- Upper floor of a mobile robot's welded frame. Datum: floor under the axle's middle; x forward, y left; mm. Underside z 137.
- Tabs 30 × 5 rise at (−47.5, ±125) and (87.5, ±60) crosswise, and at (115 and 160, ±67.5) and (62, 0) lengthwise; 3 mm wheel guards at (45, ±195.5). The ribs at y ±67.5 run on under the deck to x 252.
- Below: forks, M6 at (90, ±91.3 and ±161.3); buffers, M4 at (0, ±188) and (222, ±191); camera, M4 at (247, ±20); a control unit at (138, 0), wired from above.
- Caster carriers, top z 123, x 177–247, y ±111–181, swing up 5° about x 90, z 60, and more as buffers squeeze.
- Above: posts, M6 at (−28, ±165) and (195, ±35), 400 N on each front one. Lidar plate 54 × 94, M4 on 36 × 78 at x 257. Hood, M5 at (78, ±144).
- Electronics: M4 and M3 feet, to their own drawings.
- Tyres outside y ±197. 200 a year.

Almost everything on this deck is screwed down from above, and nuts underneath would be out of reach. So it is 8 mm S235, thick enough for M3, M4 and M5 threads in the plate itself, and for sunk heads over the forks and the camera. It is laser-cut, then drilled and tapped while still flat and loose.

A window 84 × 116 mm opens over the control unit for its wiring. That leaves a strip at least 72 mm wide under the front posts. Each post stands 32.5 mm from a rib: 400 × 32.5 = 13 N m on about 700 mm³, or 19 MPa.

The front corners are notched back to x 223. Without the notches, the caster carriers' front edges would come within 0.6 mm of the deck at 5°, and strike it as the buffers squeeze. A small ear outside each notch holds the front buffer. In the middle a 94 mm tongue runs forward to carry the lidar plate.

The model, in build123d:

```python
"""Main deck."""

import math
from build123d import *

SIDES = (1, -1)  # left, right
UP = (0, 0, 1)


def pairs(*points):
    """Each point, and its mirror image on the right."""
    return [(x, s * y) for x, y in points for s in SIDES]


def grid(x, y, dx, dy):
    return [(x + i * dx / 2, y + k * dy / 2) for i in SIDES for k in SIDES]


def moved(points, to):
    return [(x + to[0], y + to[1]) for x, y in points]


def outline(*left_half):
    """A closed outline from its left half, listed from the front to the rear."""
    return [*left_half, *[(x, -y) for x, y in reversed(left_half)]]


CLEAR = {2.5: 2.9, 3: 3.4, 4: 4.5, 5: 5.5, 6: 6.6}
SINK = {3: 6.72, 4: 8.96, 6: 13.44}  # ISO 10642 heads
HOOD_L = 582
HOOD_W = 448
SHEET = 1.5
FRONT_X, SIDE_Y = HOOD_L / 2, HOOD_W / 2
IN_X, IN_Y = FRONT_X - SHEET, SIDE_Y - SHEET
SKIRT_Z = 30
STEP_X = 14
NOSE_X = 224
NOSE_Y = 33
WEDGE_ANGLE = math.degrees(math.atan2(IN_Y - NOSE_Y, NOSE_X - STEP_X))
LUG_X = -138
LUG_Y = 82
LUG_HOLE = 14
WEDGE_LUG = 100
FRAME_T = 5
MAIN_DECK_T = 8
GUARD_T = 3
TAB = 30
TAB_PLAY = 0.4
MAIN_DECK_Z = 137
SHELF_Z = MAIN_DECK_Z + MAIN_DECK_T
WELL_Y = 197
MAIN_DECK_X = 252
MID_WALL_X, MID_WALL_TABS = -47.5, (-125, 125)
FRONT_WALL_X = 87.5
FRONT_WALL_TABS = (-60, 60)
BAY_X = MID_WALL_X - FRAME_T / 2
GUARD_TAB = 45
NOSE_RIB_Y, NOSE_RIB_TABS, CENTRE_RIB_TAB = 67.5, (115, 160), 62
DECK_WINDOW = (96, -58, 180, 58)
DECK_WINDOW_R = 10
SHORT_POSTS = pairs((-28, 165), (195, 35))
PIVOT_X = 90
ARM_TIP_X = 232
BOSS_FROM = 170
BUSH_FLANGE_T = 1.5
BRACKET_L = 84
THRUST_PLAY = 0.2
JOURNAL_L = BRACKET_L + 2 * (BUSH_FLANGE_T + THRUST_PLAY)
BRACKET_Y = BOSS_FROM - JOURNAL_L / 2  # the fork stands inboard of its arm, clear of the tyre
CHEEK_Y = 35
BRACKET_SCREWS = grid(0, 0, 18, 2 * CHEEK_Y)
CHEEK_SCREWS = pairs((0, CHEEK_Y))
BRACKET_DOWELS = pairs((0, 16))
BUMP_BUFFERS = pairs((0, 188))
DROOP_BUFFERS = pairs((222, 191))
CASTER_PLATE = 70
FRONT_CASTER = (212, 146)
PERCH_NOTCH_X, PERCH_NOTCH_W = 223, CASTER_PLATE + 6  # each caster carrier rises into a notch as its buffer squeezes
HANGER_SCREWS = pairs((247, 20))
LIDAR_X = 257
MOUNT_L, MOUNT_W, MOUNT_SCREWS = 54, 94, grid(0, 0, 36, 78)
SERVO_AT, SERVO_FEET = (160, 108), grid(0, 0, 110, 50)
RESISTOR_AT, RESISTOR_FEET = (160, 174), [(s * 50, 0) for s in SIDES]
COMPUTER_AT, COMPUTER_FEET = (4, 80), grid(0, 0, 70, 100)
IMU_AT = (0, 0)
IMU_FEET = [(s * 25, s * 11) for s in SIDES]
HOOD_PLUG_AT = (78, 0)
HOOD_SOCKET_FEET = pairs((0, 32))
CONTROL_AT = (6, -76)
CONTROL_FEET = grid(0, 0, 90, 90)


def left_and_right(points, x, y):
    """A pattern of the left side about (x, y), then the same turned half round on the right."""
    return [(x + s * u, s * (y + v)) for s in SIDES for u, v in points]


BRACKET_BOLTS, CHEEK_BOLTS, BRACKET_PINS = (left_and_right(p, PIVOT_X, BRACKET_Y) for p in (BRACKET_SCREWS, CHEEK_SCREWS, BRACKET_DOWELS))
SERVO_BOLTS = left_and_right(SERVO_FEET, *SERVO_AT)
DECK_UNITS = SERVO_BOLTS + moved(COMPUTER_FEET, COMPUTER_AT) + moved(RESISTOR_FEET, RESISTOR_AT) + moved(HOOD_SOCKET_FEET, HOOD_PLUG_AT)
LUGS = ([Location((LUG_X, s * IN_Y, SKIRT_Z), -90 * s) for s in SIDES] + [Pos(-IN_X, s * LUG_Y, SKIRT_Z) for s in SIDES]
        + [Location((STEP_X, s * IN_Y, SHELF_Z), -s * WEDGE_ANGLE) * Location((WEDGE_LUG, -s * SHEET), -90 * s) for s in SIDES])
LUG_SCREWS = [tuple((lug * Pos(LUG_HOLE, 0)).position)[:2] for lug in LUGS]
MAIN_DECK_TAPS = {
    3: moved(CONTROL_FEET, CONTROL_AT) + moved(IMU_FEET, IMU_AT), 4: DECK_UNITS + moved(MOUNT_SCREWS, (LIDAR_X, 0)) + BUMP_BUFFERS + DROOP_BUFFERS,
    5: LUG_SCREWS[4:]}
MAIN_DECK_SINKS = {4: HANGER_SCREWS, 6: CHEEK_BOLTS}


def level(z):
    return Plane.XY.offset(z)


def circles(points, d, mode=Mode.SUBTRACT):
    with Locations(*points):
        Circle(d / 2, mode=mode)


def window(x0, y0, x1, y1, r=0, mode=Mode.SUBTRACT):
    with Locations(((x0 + x1) / 2, (y0 + y1) / 2)):
        if r:
            RectangleRounded(abs(x1 - x0), abs(y1 - y0), r, mode=mode)
        else:
            Rectangle(abs(x1 - x0), abs(y1 - y0), mode=mode)


def rounded(points, r):
    with BuildSketch() as shape:
        Polygon(*points, align=None)
        fillet(shape.vertices(), r)
    return shape.sketch


def slots(points, dx, dy):
    """Slots for the tabs of the plates that are welded to this one."""
    with Locations(*points):
        Rectangle(dx + TAB_PLAY, dy + TAB_PLAY, mode=Mode.SUBTRACT)


def countersinks(z, way, by_size):
    for size, points in by_size.items():
        with Locations(*[facing((x, y, z), way) for x, y in points]):
            CounterSinkHole(CLEAR[size] / 2, SINK[size] / 2, counter_sink_angle=90)


def facing(at, way):
    return Plane(origin=at, z_dir=way).location


WALL_SLOTS = [(MID_WALL_X, y) for y in MID_WALL_TABS] + [(FRONT_WALL_X, y) for y in FRONT_WALL_TABS]
NOSE_RIB_SLOTS = pairs(*[(x, NOSE_RIB_Y) for x in NOSE_RIB_TABS])
FRONT_RIB_SLOTS = [*NOSE_RIB_SLOTS, (CENTRE_RIB_TAB, 0)]

tongue = LIDAR_X + MOUNT_L / 2
inner, outer = (FRONT_CASTER[1] - s * PERCH_NOTCH_W / 2 for s in SIDES)
corner = [(MAIN_DECK_X, inner), (PERCH_NOTCH_X, inner), (PERCH_NOTCH_X, outer), (ARM_TIP_X, outer), (ARM_TIP_X, WELL_Y)]
with BuildPart() as deck:
    with BuildSketch(level(MAIN_DECK_Z)):
        add(rounded(outline((tongue, MOUNT_W / 2), (MAIN_DECK_X, MOUNT_W / 2), *corner, (BAY_X, WELL_Y)), 2))
        window(*DECK_WINDOW, DECK_WINDOW_R)
        slots(WALL_SLOTS, FRAME_T + TAB_PLAY, TAB)  # the laser wants wider slots in this plate
        slots(FRONT_RIB_SLOTS, TAB, FRAME_T + TAB_PLAY)
        slots(pairs((GUARD_TAB, WELL_Y)), TAB, 2 * GUARD_T)
        circles(SHORT_POSTS, CLEAR[6])
        for size, points in MAIN_DECK_TAPS.items():
            circles(points, size)
    extrude(amount=MAIN_DECK_T)
    countersinks(SHELF_Z, UP, MAIN_DECK_SINKS)

result = deck.part
```
